Inside the wrist's side cheek two equal gears pass the last axis's drive forward through an idler. This is about those two; 3,000 a year.

The idler has 32 teeth, module 1.5, 20° pressure angle, 10 mm wide, and lies 40.5 mm from each. Your gear sits on a 12 mm shaft with a 4 × 4 key, right against a ball bearing of 12 × 28 × 8. From the bearing's face the idler's teeth run from 1 to 11 mm, and the shaft ends at 10.5. A washer and screw in the shaft's end will press the gear home. Only the bearing's inner ring turns, and it is about 17 mm across. The load is 6 N m at peak, at up to 4,800 rpm in grease. Backlash matters, and tooth grinding has to be bought in.

Centres of 40.5 mm at module 1.5 leave 22 teeth for this gear, on a 36 mm blank.

The teeth are 10 mm wide, level with the idler's. Behind them a boss of 16.8 mm stands 1 mm proud, so the gear presses on the turning ring and keeps off the seal and outer ring. The total length of 11 mm brings it 0.5 past the shaft's end, where the washer can clamp it.

At 6 N m the teeth carry 6 / 0.0165 = 364 N, or roughly 75 MPa at the root, and there are still 6.5 mm of steel between keyway and tooth root. The boss is another matter: closed, it would have only 0.6 mm over the keyway, and 0.35 at the keyway's corners, a skin that hardens right through and can flake off into bearing and teeth. So the keyway is open outward through the boss, 4 mm wide over its 1 mm of length; some nine tenths of the ring are left to press on the bearing.

16MnCr5 gives hard flanks on a tough core. I turn and broach it, mill the boss open, hob it with stock, case-harden it and grind the bore to H6; a gear grinder outside then finishes the flanks and sets the backlash.

The model, in CadQuery:

```python
"""Cross gear. z runs along the shaft, away from the bearing, whose face is at z = 61."""

import math
import cadquery as cq


def polar(radius, angle):
    return (radius * math.cos(math.radians(angle)), radius * math.sin(math.radians(angle)))


KEY = (4, 1.8)  # DIN 6885: width, depth in hub
module, teeth = 1.5, 22
BACKLASH = 0.06  # of the module, on each gear
boss, tip, bore = 16.8, 36, 12
face, start, end = 61, 62, 72
edge = 0.3


def half_tooth(module, teeth, radius, backlash=BACKLASH):
    """Half the angle of a 20 degree involute tooth at a radius."""
    pressure = math.radians(20)
    there = math.acos(min(module * teeth / 2 * math.cos(pressure) / radius, 1))
    return math.degrees((math.pi / 2 - backlash) / teeth + math.tan(pressure) - pressure - math.tan(there) + there)


def spur_gap(module, teeth, start, end):
    """The gap between two teeth of a spur gear, centred on +x."""
    pitch = module * teeth / 2
    root, rim = pitch - 1.25 * module, pitch + 1.1 * module
    foot = max(pitch * math.cos(math.radians(20)), root + 0.3 * module)
    flank = [(r, 180 / teeth - half_tooth(module, teeth, r)) for r in (foot, (foot + rim) / 2, rim)]
    floor = (root, flank[0][1] - math.degrees(0.2 * module / root))
    left, right = ([polar(r, s * a) for r, a in [floor, *flank]] for s in (1, -1))
    return (
        cq.Workplane("XY", origin=(0, 0, start))
        .moveTo(*right[0])
        .lineTo(*left[0])
        .lineTo(*left[1])
        .threePointArc(left[2], left[3])
        .lineTo(*right[3])
        .threePointArc(right[2], right[1])
        .close()
        .extrude(end - start)
    )


wheel = (
    cq.Workplane("XZ")
    .polyline([
        (bore / 2 + edge, face),
        (boss / 2 - edge, face),
        (boss / 2, face + edge),
        (boss / 2, start),
        (tip / 2 - edge, start),
        (tip / 2, start + edge),
        (tip / 2, end - edge),
        (tip / 2 - edge, end),
        (bore / 2 + edge, end),
        (bore / 2, end - edge),
        (bore / 2, face + edge),
    ])
    .close()
    .revolve(360, (0, 0), (0, 1))
)

# a tooth on +x
gap = spur_gap(module, teeth, start, end)
for k in range(teeth):
    wheel = wheel.cut(gap.rotate((0, 0, 0), (0, 0, 1), (k + 0.5) * 360 / teeth))

width, depth = KEY
keyway = cq.Workplane("XY", origin=(0, 0, face)).box(bore / 2 + depth, width, end - face, centered=(False, True, False))
wheel = wheel.cut(keyway)

# opens the keyway outward through the boss, which would be a brittle skin over it
opening = cq.Workplane("XY", origin=(0, 0, start - 1.5)).box(9, width, 1.5, centered=(False, True, False))
wheel = wheel.cut(opening)

result = wheel
```
